Each side of a car charger's column has an emergency stop, and this part sets the button back into the side wall to guard it from knocks. The axis is 1,323 mm above the ground, through a 62 mm hole in a 1.5 mm wall that is flat for 54 mm to either side; the standard 22 mm button has a 29 mm collar and a 27 mm head, whose top stands 28 mm above its seat and should end 8 mm outside the wall. A driver presses it 5 mm with about 40 N and twists it with the fingertips to release it, in rain at IP54, and with two to a charger 4,000 are needed a year.

To leave 8 mm of a 28 mm button outside, its seat must lie 20 mm behind the wall's outer face. The wall takes 1.5 of that, so the cup is 18.5 mm deep from its flange to the seat. Pressed in, the head still stands 3 mm proud.

The bore is 56 mm, which leaves 14.5 mm all round the head for fingertips to twist it. The floor is flat under the collar and has a 22.3 mm hole.

I draw it from 1.5 mm DC01, a soft drawing steel. One seamless cup can't leak at a corner, and a depth of a third of the bore is an easy draw; 4,000 a year pay for the tool. The 76 mm flange is welded behind the wall. From the bore the mouth curves outward into the larger 62 mm hole, so rain runs out and isn't dammed. Powder coating follows the welding.

CAD program (build123d, mm):

```python
"""Stop cup. The drawn recess of a stop button; the button's collar seats on z = 0."""

from build123d import *

T = 1.5  # sheet of the enclosure
STOP_HOLE = 22.3  # IEC 60947-5-1
CUP_BORE, CUP_DEEP, CUP_FLANGE, CUP_R = 56, 20, 76, 3  # fingertips reach in to twist the pressed head


def corners(sketch, *points):
    """The corners of a sketch that lie at these points."""
    return [sketch.vertices().sort_by_distance(point)[0] for point in points]


r, top = CUP_BORE / 2, CUP_DEEP - T
with BuildPart() as cup:
    with BuildSketch(Plane.XZ) as section:
        Polygon((STOP_HOLE / 2, -T), (r + T, -T), (r + T, top - T), (CUP_FLANGE / 2, top - T),
                (CUP_FLANGE / 2, top), (r, top), (r, 0), (STOP_HOLE / 2, 0), align=None)
        fillet(corners(section, (r, 0), (r + T, top - T)), CUP_R)
        fillet(corners(section, (r + T, -T), (r, top)), CUP_R + T)
    revolve(axis=Axis.Z)

result = cup.part
```
